Two of these hold a processor cooler down, 400,000 a year; each passes through a 5.3 mm hole in a 2 mm steel bar and in the 1 mm washer on top of it, and turns on to a fixed M3 × 0.5 stud. With the cooler seated, the stud's bracket lies 6.2 mm below the bar's top face and the stud rises 4 mm from it, while a coil spring (8.9 mm outside, 6.1 mm bore, 11 mm free, 41 N/mm) stands on the washer and must press with 100 to 125 N once the screw is home, however hard the customer turns the PH2 driver. Undone, the screw has to stay on the bar and keep the spring at about 30 N.

The load has to come from length, not torque, so the screw's end lands on the bracket. It is 15.5 mm from end to head, which leaves the spring 15.5 − 6.2 − 1 = 8.3 mm: (11 − 8.3) × 41 = 111 N.

Under the 8 mm head a 5.7 mm barrel guides the spring with 0.4 mm of play. It ends after 7.9 mm in a shoulder too wide for the washer, so a bracket that sits low can't let the spring be crushed. That saves the spring, not the processor: with the bracket 0.35 mm low the load is (11 − 7.95) × 41 = 125 N, and from 0.4 mm the shoulder lands before the screw's end and the driver's torque goes into the bar. The bracket must therefore sit no more than 0.35 mm low. The 5 mm stem below slides through the bar. A groove 13.3 mm under the head takes an E-clip, which stops the undone screw with the spring at 10.3 mm and 29 N.

The thread is 5 mm deep for the 4 mm stud, with a 3.6 mm mouth to find it. Cold heading in steel C10C forms head and cross recess without cutting; the screw is then grooved, drilled, tapped and nickel plated.

The part in CadQuery (millimetres):

```python
"""Mounting screw, head up; z = 0 is the underside of its head.

BAR_END_Z, SPRING_Z and HEAD_Z are heights above the cooler's underside, with the screw undone.
"""

import cadquery as cq

BASE_H = 12
BAR_T = 2
JOGGLE_H = 1
HEAD_D, HEAD_H, BARREL_D, STEM_D, STEM_OUT = 8, 2, 5.7, 5, 2.2
STUD_D, STUD_PITCH, STUD_DEEP, STUD_DRILLED, STUD_LEAD = 3, 0.5, 5, 7, 3.6  # M3, for a stud of the socket's bracket, 4 long
CROSS_L, CROSS_W, CROSS_DEEP = 4.6, 1, 2.3  # recess for a PH2 driver, after ISO 4757 H2; its wings end upright
CROSS_CORE, CROSS_MOUTH = 1.8, 2.8  # the cone in its middle, which seats the driver
ECLIP_D = 4
ECLIP_T = 0.7
WASHER_T = 1
STROKE = 2.4
SPRING_FITTED = 10.3
BAR_END_Z = BASE_H + JOGGLE_H
SPRING_Z = BAR_END_Z + BAR_T + WASHER_T
HEAD_Z = SPRING_Z + SPRING_FITTED


def all_round(quarter):
    """An outline that is symmetric both ways, from its first quarter."""
    half = quarter + [(x, -y) for x, y in reversed(quarter)]
    return (half + [(-x, -y) for x, y in half])[::-1]


STEP_Z, ECLIP_Z = SPRING_Z + STROKE - HEAD_Z, BAR_END_Z - HEAD_Z
STEM_Z = ECLIP_Z - STEM_OUT
CROSS = all_round([(CROSS_W / 2, CROSS_L / 2), (CROSS_W / 2, CROSS_W / 2), (CROSS_L / 2, CROSS_W / 2)])


def screw_blank():
    """The headed screw, but for the wings of its cross recess."""
    return (
        cq.Workplane("XZ")
        .moveTo(0, STEM_Z)
        .lineTo(STEM_D / 2 - 0.3, STEM_Z)
        .lineTo(STEM_D / 2, STEM_Z + 0.3)
        .lineTo(STEM_D / 2, STEP_Z)
        .lineTo(BARREL_D / 2, STEP_Z)
        .lineTo(BARREL_D / 2, 0)
        .lineTo(HEAD_D / 2 - 0.3, 0)
        .tangentArcPoint((0.3, 0.3))
        .lineTo(HEAD_D / 2, HEAD_H - 1.2)
        .tangentArcPoint((-1.2, 1.2))
        .lineTo(CROSS_MOUTH / 2, HEAD_H)
        .lineTo(CROSS_CORE / 2, HEAD_H - CROSS_DEEP)
        .lineTo(0, HEAD_H - CROSS_DEEP)
        .close()
        .revolve(360, (0, 0, 0), (0, 1, 0))
    )


eclip_groove = (
    cq.Workplane("XY", origin=(0, 0, ECLIP_Z))
    .circle(ECLIP_D / 2 + 1)
    .circle(ECLIP_D / 2)
    .extrude(-(ECLIP_T + 0.05))
)

core = (STUD_D - STUD_PITCH) / 2
stud_hole = (
    cq.Workplane("XZ", origin=(0, 0, STEM_Z))
    .polyline([(0, 0), (STUD_LEAD / 2, 0), (STUD_D / 2, (STUD_LEAD - STUD_D) / 2), (STUD_D / 2, STUD_DEEP), (core, STUD_DEEP),
               (core, STUD_DRILLED), (0, STUD_DRILLED + 0.6 * core)])
    .close()
    .revolve(360, (0, 0, 0), (0, 1, 0))
)

cross_recess = (
    cq.Workplane("XY", origin=(0, 0, HEAD_H))
    .polyline(CROSS)
    .close()
    .extrude(-CROSS_DEEP)
)

screw = screw_blank().cut(eclip_groove).cut(stud_hole).cut(cross_recess)

result = screw
```
